- Floor of a servo's gear room, 50,000 a year. Heights from the servo's base, x from the case's middle.
- Outline 40.5 x 20.5. Joint faces at 18 (metal sleeve below, end sunk 0.62, 38 x 18 inside) and 24.5 (cover, 37.9 x 17.9 inside). A 0.8 cord seals each.
- x -9.75: motor 17 across, its face at 20.6, boss 5 x 1, screws M1.6 at y ±5.5, pinion 3.84 across up to 23.8. Above it a fixed 2 mm pin (allow 50 N); its gear starts at 27, with a 7.8 hollow below and a rim 14.76 across from 23.9.
- x -0.75: bush 4.03 x 2 from 20.6 (allow 140 N); wheel 15.36 across, 22.7 to 23.5.
- x 10: bearing 5 x 11 x 3 from 19, 181 N; sensor's face at 17.8, pilot 4.4, ears at 13.8, screws 1.7 at y ±6.6.
- Circuit board's top at 2.6; its end near x 16 needs support.
- Screws pass at (±17.5, ±7.5), 2 mm; others end here at (2.9, ±8), 1.6 mm, tips at 18.2.
- Grease, warmth.

So many seats at different heights in one piece call for moulding. Glass-filled nylon holds them stiffly, and a two-plate mould parted at the top seam does it.

The hard place is the pin above the motor pinion. A 7 mm bridge rises round the pinion and carries the pin in a 1.99 mm hole, 2.3 mm deep: 50 / (2 x 2.3) = 11 MPa. The bridge's side is cut away 0.3 mm clear of the wheel, and above the wheel a 3.6 mm nose restores the wall round the pin. A core coming up through the motor boss's hole forms the underside at 24.1, so no slide is needed.

The floor is 1.4 mm thick. The bearing sits in a housing with a 1.4 mm wall that hangs below the floor, against a shoulder relieved so that only the outer ring touches. Lugs 1.7 mm long enter the sleeve with 0.1 mm a side. Two legs, 2 mm thick at the root, reach down to the board.

The part in CadQuery (millimetres):

```python
"""Gear deck."""

import math
import cadquery as cq

LENGTH = 40.5
WIDTH = 20.5
CORNER_R = 0.9
DECK_Z = 18
COVER_Z = 24.5
FINE_DRAFT = 0.6
ROOT_R = 0.4  # fillet where the mouldings' walls and bosses meet their floors
WALL, LIP = 1.3, 0.8  # the cover's wall, and the floor left under the bush
PLAY = 0.05
LEAD_IN = 0.3
RIM = 0.4
RIM_R = 1.1
GLAND_H = 0.62
LUG_H, SIDE_LUG, END_LUG = 1.7, (1.7, 13.7), (3.1, 4.3)  # lugs that enter the middle case
MOTOR_GAP = 5
LIP_INSET = WALL + PLAY
SEAT_GRIP = 0.01  # bearings and the gear pin are a light press in nylon, against a shoulder
SCREW_X, SCREW_Y = 17.5, 7.5  # far enough out for the cover's screw posts to clear the output wheel
SCREW_HOLE = 2.2
COLUMN_R = 1.95
CORNERS = [(i * SCREW_X, j * SCREW_Y) for i in (-1, 1) for j in (-1, 1)]
PINION_THIN = 0.01  # the wheels are cut thinner still, for their hard anodising; the play at pins and bearings takes up the moulded centres' scatter
FAST, STRONG = (20, 0.4, 0.06), (25, 0.25, 0.05)  # first two and last two stages: pressure angle, shift, and how much thinner the wheel is cut


class Gear:
    def __init__(self, module, teeth, pressure, shift, backlash):
        self.module = module
        self.teeth = teeth
        self.pressure = pressure
        self.shift = shift
        self.backlash = backlash


def stage(module, small, large, pressure, shift, thin):
    return Gear(module, small, pressure, shift, PINION_THIN), Gear(module, large, pressure, -shift, thin)


MOTOR_PINION, WHEEL_1 = stage(0.3, 10, 50, *FAST)
PINION_2, WHEEL_3 = stage(0.4, 10, 35, *STRONG)
PINION_3, WHEEL_4 = stage(0.5, 10, 33, *STRONG)
OUT_X = 10
MID_X = OUT_X - PINION_3.module * (PINION_3.teeth + WHEEL_4.teeth) / 2
MOTOR_X = MID_X - PINION_2.module * (PINION_2.teeth + WHEEL_3.teeth) / 2
WHEEL_4_Z = 25.6
PINION_2_Z = 27
END_PLAY = 0.1
SHAFT_D = 2
GEAR_PIN_Z = 24.6
BUSH_L = 2
BUSH_SEAT = 4
BUSH_BOSS_D = 6.4
EDGE = 0.15
LOWER_BEARING = (5, 11, 3)
LOWER_BEARING_Z = 19
RELIEF_D = 9.2
RELIEF_H = 0.3
TIE_X = 2.9
TIE_Y = 8
TIE_SEAT_Z = 35.2
TIE_BOSS_D = 3.2
TIE_NOTCH = 3.8
TIE_L = 17
TIE_HOLE = 1.8
TIE_PILOT = 1.3
TIES = [(TIE_X, j * TIE_Y) for j in (-1, 1)]
TIP_ROOM = 0.6
FLOOR_Z, FLOOR_T, DECK_WALL, DECK_LIP_H = 20.6, 1.4, 2.3, 0.6
BRIDGE_D, BRIDGE_UNDER_Z, BRIDGE_NOSE_D, GEAR_ROOM = 7, 24.1, 3.6, 0.3
HOUSING_D, POT_Z = 13.8, 17.8  # the lower bearing's housing, and the face under it that carries the potentiometer
LEG_D, LEGS = 2, [(15.9, j * 3.4) for j in (-1, 1)]  # two legs reach down to the board's free end
MOTOR_D = 17
MOTOR_L = 18
MOTOR_BOSS_D = 5
MOTOR_SCREW_Y = 5.5
POT_H = 5
POT_PILOT_D = 4.4
POT_EAR_Y = 6.6
POT_EAR_T = 1
POT_EAR_W = 3.6
POT_SCREW_L = 5
POT_SCREW_PILOT = 1.35
BOARD_T = 0.8
BOARD_Z = FLOOR_Z - MOTOR_L - BOARD_T


def tip_d(gear):
    return gear.module * (gear.teeth + 2 + 2 * gear.shift)


def level(z):
    return cq.Workplane("XY", origin=(0, 0, z))


def plan(z, inset=0, radius=CORNER_R):
    """The case's outline at height z, drawn in by inset."""
    outline = cq.Sketch().rect(LENGTH - 2 * inset, WIDTH - 2 * inset).vertices().fillet(radius)
    return level(z).placeSketch(outline)


def discs(z, d, places):
    return level(z).pushPoints(places).circle(d / 2)


def seats(z, d, depth, places, lead_in=EDGE):
    """Blind holes with a chamfered mouth at height z; a negative depth runs downward."""
    mouth_h = math.copysign(lead_in / math.tan(math.radians(30)), depth)
    mouths = discs(z, d + 2 * lead_in, places).extrude(mouth_h, taper=30)
    return discs(z, d, places).extrude(depth).union(mouths)


def corner_blocks(z, radius):
    """Squares that fill the four corners and are rounded about the case screws."""
    outline = (
        cq.Sketch()
        .rarray(2 * (SCREW_X + 2), 2 * (SCREW_Y + 2), 2, 2)
        .rect(2 * (radius + 2), 2 * (radius + 2))
        .reset()
        .vertices()
        .fillet(radius)
    )
    return level(z).placeSketch(outline)


def spigot(z):
    """The step under a joint ring, with the lugs that locate in the middle case."""
    lug_z = z - (GLAND_H - PLAY)
    side_lugs = (
        level(lug_z)
        .center(sum(SIDE_LUG) / 2, 0)
        .rect(SIDE_LUG[1] - SIDE_LUG[0], WIDTH)
        .extrude(-LUG_H)
    )
    end_lugs = (
        level(lug_z)
        .pushPoints([(0, j * sum(END_LUG) / 2) for j in (-1, 1)])
        .rect(LENGTH, END_LUG[1] - END_LUG[0])
        .extrude(-LUG_H)
    )
    gaps = level(lug_z).rect(LENGTH, WIDTH).extrude(-LUG_H).cut(side_lugs).cut(end_lugs)
    # there is no room for the step beside the motor
    motor_gap = cq.Workplane("XY", origin=(MOTOR_X, 0, z)).box(MOTOR_GAP, WIDTH, 2 * LUG_H)
    return (
        plan(z, LIP_INSET, 0.5)
        .extrude(-LUG_H)
        .faces("<Z")
        .edges()
        .chamfer(LEAD_IN)
        .cut(gaps)
        .cut(motor_gap)
    )


def make_gear_deck():
    floor_top, gear_1_d = FLOOR_Z + FLOOR_T, tip_d(WHEEL_1) + 2 * GEAR_ROOM
    under, pot_screws = DECK_Z - GLAND_H + PLAY, [(OUT_X, j * POT_EAR_Y) for j in (-1, 1)]

    # the room of the first two gears
    tie_notch = cq.Workplane("XY", origin=(TIE_X, 0, floor_top)).box(
        TIE_NOTCH, WIDTH - 2 * WALL, WHEEL_4_Z - floor_top, centered=(True, True, False)
    )
    tray = (
        plan(floor_top, DECK_WALL, 0.5)
        .extrude(WHEEL_4_Z - floor_top, taper=-FINE_DRAFT)
        .cut(corner_blocks(COVER_Z, COLUMN_R).extrude(floor_top - COVER_Z))
        .union(corner_blocks(COVER_Z, COLUMN_R).extrude(DECK_LIP_H))
        .union(tie_notch)
        .faces("<Z")
        .edges()
        .fillet(ROOT_R)
    )

    # the room of the motor's nose and the potentiometer
    vault_h = FLOOR_Z - DECK_Z + LUG_H
    vault = (
        plan(FLOOR_Z, DECK_WALL, 0.5)
        .extrude(-vault_h, taper=-FINE_DRAFT)
        .faces(">Z")
        .edges()
        .fillet(ROOT_R)
        .cut(corner_blocks(under, COLUMN_R).extrude(FLOOR_Z - under, taper=-FINE_DRAFT))
        .cut(discs(DECK_Z - LUG_H, TIE_BOSS_D, TIES).extrude(vault_h, taper=-FINE_DRAFT))
        .cut(discs(FLOOR_Z - LIP, BUSH_BOSS_D, [(MID_X, 0)]).extrude(LIP))
        .union(discs(FLOOR_Z, MOTOR_D + 0.2, [(MOTOR_X, 0)]).extrude(-vault_h, taper=-FINE_DRAFT))
    )

    # it stands over the motor pinion, and carries the gear pin
    bridge_top = PINION_2_Z - END_PLAY
    bridge = (
        discs(floor_top, BRIDGE_D, [(MOTOR_X, 0)])
        .extrude(bridge_top - floor_top, taper=FINE_DRAFT)
        .cut(discs(floor_top, gear_1_d, [(MID_X, 0)]).extrude(PINION_2_Z - floor_top, taper=-FINE_DRAFT))
    )

    deck = plan(COVER_Z).extrude(DECK_Z - COVER_Z, taper=FINE_DRAFT)

    # Seal gland and lip for the top cover, spigot for the middle case
    lip = (
        plan(COVER_Z - GLAND_H, LIP_INSET, 0.5)
        .extrude(GLAND_H + DECK_LIP_H)
        .faces(">Z")
        .edges()
        .chamfer(LEAD_IN)
    )
    deck = (
        deck.cut(plan(COVER_Z, RIM, RIM_R).extrude(-GLAND_H))
        .union(lip)
        .union(spigot(DECK_Z))
        .cut(tray)
        .cut(vault)
        .union(bridge)
        .union(discs(floor_top, BUSH_BOSS_D, [(MID_X, 0)]).extrude(FLOOR_Z + BUSH_L - EDGE - floor_top))
    )

    # The lower bearing's housing, the potentiometer's bosses and the board's legs
    deck = (
        deck.union(discs(FLOOR_Z, HOUSING_D, [(OUT_X, 0)]).extrude(POT_Z - FLOOR_Z, taper=FINE_DRAFT))
        .union(
            discs(FLOOR_Z, POT_EAR_W - 0.1, pot_screws).extrude(
                POT_Z - POT_H + POT_EAR_T - FLOOR_Z, taper=FINE_DRAFT
            )
        )
        .union(discs(FLOOR_Z, LEG_D, LEGS).extrude(BOARD_Z + BOARD_T - FLOOR_Z, taper=FINE_DRAFT))
    )

    # Seats and holes
    motor_screws = [(MOTOR_X, j * MOTOR_SCREW_Y) for j in (-1, 1)]
    return (
        deck.cut(
            discs(FLOOR_Z, MOTOR_BOSS_D + PLAY, [(MOTOR_X, 0)]).extrude(
                BRIDGE_UNDER_Z - FLOOR_Z, taper=FINE_DRAFT
            )
        )
        .union(
            discs(BRIDGE_UNDER_Z, BRIDGE_NOSE_D, [(MOTOR_X, 0)]).extrude(
                bridge_top - BRIDGE_UNDER_Z, taper=FINE_DRAFT
            )
        )
        .cut(seats(bridge_top, SHAFT_D - SEAT_GRIP, GEAR_PIN_Z - bridge_top, [(MOTOR_X, 0)]))
        .cut(seats(FLOOR_Z + BUSH_L - EDGE, BUSH_SEAT, EDGE - BUSH_L, [(MID_X, 0)]))
        .cut(seats(floor_top, LOWER_BEARING[1] - SEAT_GRIP, LOWER_BEARING_Z - floor_top, [(OUT_X, 0)]))
        .cut(discs(LOWER_BEARING_Z, RELIEF_D, [(OUT_X, 0)]).extrude(-RELIEF_H))
        .cut(discs(POT_Z, POT_PILOT_D + PLAY, [(OUT_X, 0)]).extrude(LOWER_BEARING_Z - POT_Z))
        .cut(discs(FLOOR_Z, TIE_HOLE, motor_screws).extrude(FLOOR_T))
        .cut(discs(POT_Z - POT_H, POT_SCREW_PILOT, pot_screws).extrude(POT_SCREW_L + TIP_ROOM))
        .cut(discs(floor_top, TIE_PILOT, TIES).extrude(TIE_SEAT_Z - TIE_L - TIP_ROOM - floor_top))
        .cut(discs(under, SCREW_HOLE, CORNERS).extrude(COVER_Z - under))
    )


result = make_gear_deck()
```
